- Holds eight 0.2 mL PCR samples in a block or rotor. Depths run from the rims.
- Block: pitch 9 mm; tubes 21 mm long, 6.0 mm across at 10 mm depth, then a 17 degree included cone.
- Closed by eight plugs on one strip, each with a 5.6 mm bead at 2.7 to 2.85 mm, a 5.35 mm neck at 2.2 mm and a 7.2 mm flange on the rim.
- That strip's end tabs lie at rim level; lips hang 0.8 mm down from 6.7 mm beyond the last axis. A 0.3 mm rib at 4.8 mm needs a mark below.
- A thumb seats each plug with under 20 N but may push 50 N. Plugs must hold 1.1 bar at 95 °C.
- Light read from above; heat passed quickly.
- Spun at 2,000 g; autoclaved open; wiped with ethanol or bleach.
- 5 million a year; minimum wall 0.25 mm.

Fast heating asks for the thinnest wall that fills, so the cones are 0.25 mm thick. White medical polypropylene reflects light upward and stands the autoclave. The strip is injection moulded, gated at each tip so that the melt rises evenly round the core pin.

The bore narrows from 5.7 mm to a 5.4 mm ring at 2.45 mm depth. The 5.6 mm bead snaps behind it into a 5.52 mm seat, squeezed by 0.08 mm. The ring sits below the 1.4 mm collar, where the wall can give, and stretches only 2% as it strips from the pin.

Two bowed arms and a bridge join neighbouring tubes. They lie 0.4 mm below the rims, clear of the plugs' strip, and their undersides are level with the collars' for a flat parting. The end tabs stop 6.4 mm from the last axis, 0.3 mm short of the hanging lips. A 1.2 mm hole at 4.8 mm marks one end.

CAD program (CadQuery, mm):

```python
"""Tube strip."""

import math
import cadquery as cq

COUNT, PITCH = 8, 9  # standard "pitch 9": cycler block, rack, eight-channel pipette
ROW = (COUNT - 1) * PITCH
DRAFT = 0.5
SLOPE = math.tan(math.radians(DRAFT))
TUBE_H, SHOULDER_D, CONE_H, CONE_ANGLE = 21, 6, 11, 17  # standard "tube 0.2": the cone bears in the block's well
UPPER_H = TUBE_H - CONE_H
CONE_WALL = 0.25  # thin, to pass the block's heat
COLLAR_D, COLLAR_H, COLLAR_R = 7.4, 1.4, 0.3
MOUTH_D, LEAD_IN, BORE_D = 6, 0.5, 5.7  # the bead enters the stiff collar freely
RING_D, RING_DEPTH = 5.4, 2.45  # the bore narrows gently to a holding ring, in the thin wall under the collar
SEAT_D, SEAT_DEPTH = 5.52, 2.6  # the bead snaps in behind the ring and seals here
LINK_T, LINK_R = 1, 0.2
ARM_D, ARM_W, BRIDGE_W = 7.3, 0.8, 1
TAB_L, TAB_W, TAB_R = 6.4, 5, 0.8  # length from the last tube's axis
MARK_D, MARK_X = 1.2, ROW / 2 + 4.8  # a hole in one tab tells the strip's ends apart


def make_tube():
    """One tube: collar, lead-in, holding ring, bead seat, drafted upper wall, thin cone and round tip."""
    half = math.radians(CONE_ANGLE / 2)
    tip_r = (SHOULDER_D / 2 * math.cos(half) - CONE_H * math.sin(half)) / (1 - math.sin(half))
    floor_r = tip_r - CONE_WALL
    flank = math.radians(90 - CONE_ANGLE / 2)
    neck = (SHOULDER_D / 2 + UPPER_H * SLOPE, -COLLAR_H)

    def tip_point(radius, angle):
        """Point of a tip arc, by its angle from the lowest point."""
        return (radius * math.sin(angle), tip_r - TUBE_H - radius * math.cos(angle))

    floor_end = tip_point(floor_r, flank)
    cone_x = SEAT_D / 2 - UPPER_H * SLOPE
    cone_end = (cone_x, floor_end[1] + (cone_x - floor_end[0]) * math.tan(flank))
    tube = (
        cq.Workplane("XZ")
        .moveTo(0, -TUBE_H)
        .threePointArc(tip_point(tip_r, flank / 2), tip_point(tip_r, flank))
        .lineTo(SHOULDER_D / 2, -UPPER_H)
        .lineTo(*neck)
        .lineTo(COLLAR_D / 2, -COLLAR_H)
        .lineTo(COLLAR_D / 2 - COLLAR_H * SLOPE, 0)
        .lineTo(MOUTH_D / 2, 0)
        .lineTo(BORE_D / 2, -LEAD_IN)
        .lineTo(RING_D / 2, -RING_DEPTH)
        .lineTo(SEAT_D / 2, -SEAT_DEPTH)
        .lineTo(*cone_end)
        .lineTo(*floor_end)
        .threePointArc(tip_point(floor_r, flank / 2), (0, CONE_WALL - TUBE_H))
        .close()
        .revolve(360, (0, 0, 0), (0, 1, 0))
    )
    tube = tube.faces(">Z").edges().fillet(COLLAR_R)
    # Inner edge of the collar's underside
    return (
        tube.faces("%PLANE").faces("<Z")
        .edges(cq.selectors.RadiusNthSelector(0))
        .fillet(LINK_R)
    )


# Links (two bowed arms and a bridge in each gap) and end tabs
links = (
    cq.Workplane("XY", origin=(0, 0, -COLLAR_H))
    .rarray(PITCH, 1, COUNT - 1, 1)
    .circle(ARM_D / 2)
    .circle(ARM_D / 2 - ARM_W)
    .extrude(LINK_T)
    .rarray(PITCH, 1, COUNT - 1, 1)
    .rect(ARM_D - ARM_W, BRIDGE_W)
    .extrude(LINK_T)
)
tabs = (
    cq.Workplane("XY", origin=(0, 0, -COLLAR_H))
    .rarray(ROW + TAB_L, 1, 2, 1)
    .rect(TAB_L, TAB_W)
    .extrude(LINK_T)
    .edges("|Z")
    .fillet(TAB_R)
)
strip = links.union(tabs).faces(">Z").edges().fillet(LINK_R)

# The links end inside the collars
strip = (
    strip.faces(">Z")
    .workplane(origin=(0, 0, 0))
    .pushPoints([(MARK_X, 0)])
    .hole(MARK_D)
    .rarray(PITCH, 1, COUNT, 1)
    .hole((COLLAR_D + MOUTH_D) / 2)
)
tube = make_tube().val()
tubes = cq.Workplane("XY").rarray(PITCH, 1, COUNT, 1).eachpoint(lambda loc: tube.moved(loc))

result = strip.union(tubes)
```
